- Seals a service hatch on the back of an outdoor delivery robot. Fuses lie behind it.
- Datum: centre of the hatch.
- Hatch: flat aluminium sheet 2 mm thick, 320 mm wide and 300 mm high, corner radius 12 mm.
- Opening in the cover behind it, which is 3 mm ABS: 276 x 256 mm, corner radius 12 mm.
- Four fixing points at ±150 mm across and ±140 mm up. At each, a plastic post 9 mm across stands 2 mm out of the cover and stops the hatch.
- Rain from all sides; the hatch comes off for service and must seal again.
- 100 a year.

The posts hold hatch and cover 2 mm apart. Foam 3 mm thick is then squeezed by a third: enough to close against rain, and little enough that it recovers after the hatch has been off.

With posts in the corners alone, that would hold only near them. They stand up to 300 mm apart, and between them the foam would push the hatch outward. Even soft foam, at 4 kPa over a width of 22 mm, presses with 0.09 N/mm; half the hatch, taken as a beam 150 mm wide and 2 mm thick, would bow 1.3 mm under that. The foam slackens as the hatch bows, and about 0.4 mm of the 1 mm squeeze would be left midway, less still because the cover gives too. Rain could get in there. So the seal has holes for eight more posts, at ±50 mm across along the top and bottom and at ±47 mm up along both sides. The designers of hatch and cover are asked for these posts and their screws, with a 4.5 mm hole for each in the hatch and a 9.5 mm hole in the cover. The posts then stand at most 100 mm apart. The hatch hardly bows over that length. The cover is only a ninth as stiff: a strip of it 75 mm wide, taken as a beam, bows 0.3 mm, so about 0.7 mm of the squeeze is left midway. That is nearly a quarter of the foam's thickness, still enough to close against rain.

The seal is a frame that covers all the land there is, 320 x 300 mm outside and 276 x 256 mm inside, so it is 22 mm wide. Twelve 9.5 mm holes let the posts through with a little room. They sit 10 mm from the outer edges, which leaves 17 mm of unbroken foam between each corner hole and the opening, and 7 mm at the other eight. Water that creeps in along a screw still meets a closed strip before it reaches the opening.

It is cut by laser in one piece, without joints at the corners where a seal made of strips would leak. Glue holds it to the hatch, so nothing has to be lined up when the hatch goes back on.

CAD program (build123d, mm):

```python
"""Hatch seal."""

from build123d import *

def corners(w, h):
    return [(i * w / 2, j * h / 2) for i in (1, -1) for j in (1, -1)]


HATCH_SEAL_T = 3
UP = (Align.CENTER, Align.CENTER, Align.MIN)
Z = Vector(0, 0, 1)


def at(point, way=Z, x=None):
    """A place whose z axis points the given way."""
    return Location(Plane(point, x_dir=x, z_dir=way))


def pegs(d, length, places, way=Z, mode=Mode.ADD):
    """Cylinders that start at the places and run the given way."""
    with Locations(*[at(Vector(p), way) for p in places]):
        Cylinder(d / 2, length, align=UP, mode=mode)


def holes(d, depth, places, way=Z):
    pegs(d, depth, places, way, Mode.SUBTRACT)


HATCH_W = 320
HATCH_H = 300
# At most 100 apart, so that the foam hardly bows hatch and cover between the posts
HATCH_SCREWS = corners(HATCH_W - 20, HATCH_H - 20) + corners(100, HATCH_H - 20) + corners(HATCH_W - 20, 94)

with BuildPart() as seal:
    with BuildSketch():
        RectangleRounded(HATCH_W, HATCH_H, 12)
        RectangleRounded(HATCH_W - 44, HATCH_H - 44, 12, mode=Mode.SUBTRACT)
    extrude(amount=-HATCH_SEAL_T)
    holes(9.5, HATCH_SEAL_T, [(*p, 0) for p in HATCH_SCREWS], -Z)

result = seal.part
```
